Behind the roller of a floor sweeper, a removable wall closes the dust chamber and guides the thrown dirt upward; cleaners take it off by hand to reach the roller. It lies on the rear face of a steel bulkhead, the datum, over an opening 368 mm wide that reaches from below up to 142 mm above the floor. The bulkhead has M5 threads 202 mm to each side of the centre, at heights of 100 and 136, and ends at a height of 88; below that, chamber walls stand 376 mm apart. The roller, 140 mm across, turns 89 mm ahead of the datum at a height of 70. A rubber lip 33 mm wide with a steel strip 16 wide, together 4.2 mm thick and both 374 long, hangs under the lower edge on M4 screws at 60 and 160 mm from the centre; the rubber reaches 17 mm past the edge. All steel must pass over a 13 mm sill. Yearly need: 300.

Wall and ramp are one piece, so there is no joint where threads could catch. It is 2 mm mild steel, laser cut, folded once and powder coated; dirt strikes it all the time, and sheet plastic would wear.

The upper part is 424 mm wide and overlaps the opening by 28 mm a side, which gives room for the four screw holes. Below the bulkhead it narrows to 374 mm and passes between the chamber walls with 1 mm a side.

From a height of 62 the foot slopes forward, 40° off the upright, for 55 mm. It comes within about 3 mm of the roller's bristles, so dirt is carried on to the ramp. With lip and strip beneath, the lowest steel is 16 mm above the floor, 3 mm over the sill. Four M4 clinch nuts near the edge take the lip's screws, as the sheet is too thin for threads.

The model, in OpenSCAD:

```openscad
/* Roller hatch. The chamber's rear wall and ramp. With the bin out, four thumb screws free it, and the roller is cleared or changed from behind. */

$fn = 96;
eps = 0.01;

LENGTH = 850;
SIDES = [-1, 1];  // left, right
WALL = 3;  // a quarter of the drills' length
CLEAR = 5.5;  // clearance hole, M5
NUT_HOLE = 5.4;  // M4
SHEET = 2;
BULKHEAD_Y = 385;
BULKHEAD_FOOT = 88;
CHAMBER_X = 188;
SKIRT_L = 2 * CHAMBER_X - 2;
STRIP_W = 16;
SKIRT_HOLES = [-160, -60, 60, 160];
HATCH_Y = BULKHEAD_Y - SHEET;  // its front face, on the bulkhead's back
HATCH_HALF = 212;
HATCH_TOP = 148;
HATCH_SCREWS = [for (s = SIDES, z = [100, 136]) [s * 202, z]];
RAMP_Z = 62;  // the hatch's foot is the ramp; with the lip's strip beneath, its steel ends 16 above the floor, clear of a 13 mm sill
RAMP_TILT = 40;
RAMP_L = 55;
RAMP_ROW = STRIP_W / 2 - RAMP_L;

function arc(centre, r, a0, a1, n = 24) =
    [for (i = [0:n]) let (a = a0 + (a1 - a0) * i / n) centre + r * [cos(a), sin(a)]];

// Places children on the ramp's underside, with z out of it.
module on_ramp() {
    translate([0, HATCH_Y, RAMP_Z])
        rotate([90 + RAMP_TILT, 0, 0])
            translate([0, 0, SHEET])
                children();
}

module window(u0, u1, v0, v1, r = 6) {
    translate([u0 + r, v0 + r])
        offset(r = r)
            square([u1 - u0 - 2 * r, v1 - v0 - 2 * r]);
}

// Section of the sheet in y and z, with an inner radius of one thickness.
module folded(t) {
    foot = [HATCH_Y + RAMP_L * sin(RAMP_TILT), RAMP_Z - RAMP_L * cos(RAMP_TILT)];
    bend = [HATCH_Y + t, RAMP_Z + t * tan(RAMP_TILT / 2)];
    polygon(concat(
        [foot],
        arc(bend, t, 180 + RAMP_TILT, 180),
        [[HATCH_Y, HATCH_TOP], [HATCH_Y - t, HATCH_TOP]],
        arc(bend, 2 * t, 180, 180 + RAMP_TILT),
        [foot - t * [cos(RAMP_TILT), sin(RAMP_TILT)]]
    ));
}

// Outline of the hatch in x and z, with its screw holes.
module outline() {
    difference() {
        union() {
            window(-HATCH_HALF, HATCH_HALF, BULKHEAD_FOOT, HATCH_TOP);
            square([SKIRT_L, 2 * (BULKHEAD_FOOT + eps)], center = true);
        }
        for (spot = HATCH_SCREWS)
            translate(spot)
                circle(d = CLEAR);
    }
}

module hatch() {
    difference() {
        intersection() {
            rotate([90, 0, 90])
                linear_extrude(height = 2 * (HATCH_HALF + eps), center = true)
                    folded(SHEET);
            translate([0, LENGTH, 0])
                rotate([90, 0, 0])
                    linear_extrude(height = LENGTH)
                        outline();
        }
        on_ramp()
            for (x = SKIRT_HOLES)
                translate([x, RAMP_ROW, 0])
                    cylinder(d = NUT_HOLE, h = 4 * WALL, center = true);
    }
}

hatch();
```
